The top front edge of a greenhouse gantry's truss needs its longer member, ten a year. It fills 3822 mm between a splice collar on the left and a coupler socket on the right; both have 43.7 mm plugs that enter it, and both are welded on. The socket is made for truss tube of 50 mm outside diameter, and the braces are saddled to that diameter too. Three work lamps sit on its front, centred 367, 1867 and 3002 mm from the left end. Each is 12 mm thick and held by two 3.5 x 19 mm tapping screws 70 mm apart. The member carries about 4 kN of compression in humid air.

The plugs and socket call for 50 x 3 tube, whose 44 mm bore takes a 43.7 mm plug with room to slide. In 6061 its 443 mm² carries 4 kN at 9 MPa, so strength isn't the question, and the alloy welds to the aluminium sockets and braces.

The tube is sawn square to 3822 mm. Six 2.7 mm holes are then drilled in one line, 35 mm to either side of each lamp's centre. They go through the front wall only. A 19 mm screw has 7 mm left behind the lamp, enough to pass the 3 mm wall with its full thread, so no inserts or welded pads are needed. The line lies at mid-height, where bending of the tube between its braces in the vertical plane adds least stress.

The model, in build123d:

```python
"""Long lamp chord. It lies along z with its middle at the origin; its left end is at -z and its front faces -y."""

from build123d import *

TRUSS_L = 5500
CHORD_D, CHORD_WALL = 50, 3
BAY = 375
SPLICE_X = -3 * BAY
SOCKET_L = 45
SPLICE_COLLAR = 16
CHORD_END = TRUSS_L / 2 - SOCKET_L
LONG_L = CHORD_END - SPLICE_X - SPLICE_COLLAR / 2
LONG_X = CHORD_END - LONG_L / 2
LAMP_XS = (-1885, -750, 750, 1885)
LAMP_FIX = 70
PILOT = {3.5: 2.7, 4.2: 3.3}  # holes for tapping screws
Y = Vector(0, 1, 0)
Z = Vector(0, 0, 1)
SIDES = (-1, 1)
BASE = (Align.CENTER, Align.CENTER, Align.MIN)
CUT = Mode.SUBTRACT


def at(origin, z=Z, x=None):
    """A place: the piece's origin, and where its z and x point."""
    return Plane(origin, x_dir=x, z_dir=z).location


def round_bar(d, start, way, length, mode=Mode.ADD):
    with Locations(at(start, way)):
        Cylinder(d / 2, length, align=BASE, mode=mode)


def drill(d, start, way, depth):
    round_bar(d, start, way, depth, CUT)


def round_tube(d, wall, length):
    """Round tube along z, about the origin."""
    Cylinder(d / 2, length)
    Cylinder(d / 2 - wall, length, mode=CUT)


length = LONG_L
lamps = [x - LONG_X for x in LAMP_XS if x > SPLICE_X]

with BuildPart() as part:
    round_tube(CHORD_D, CHORD_WALL, length)
    for z in lamps:
        for s in SIDES:
            drill(PILOT[3.5], (0, -CHORD_D / 2, z + s * LAMP_FIX / 2), Y, 2 * CHORD_WALL)

result = part.part
```
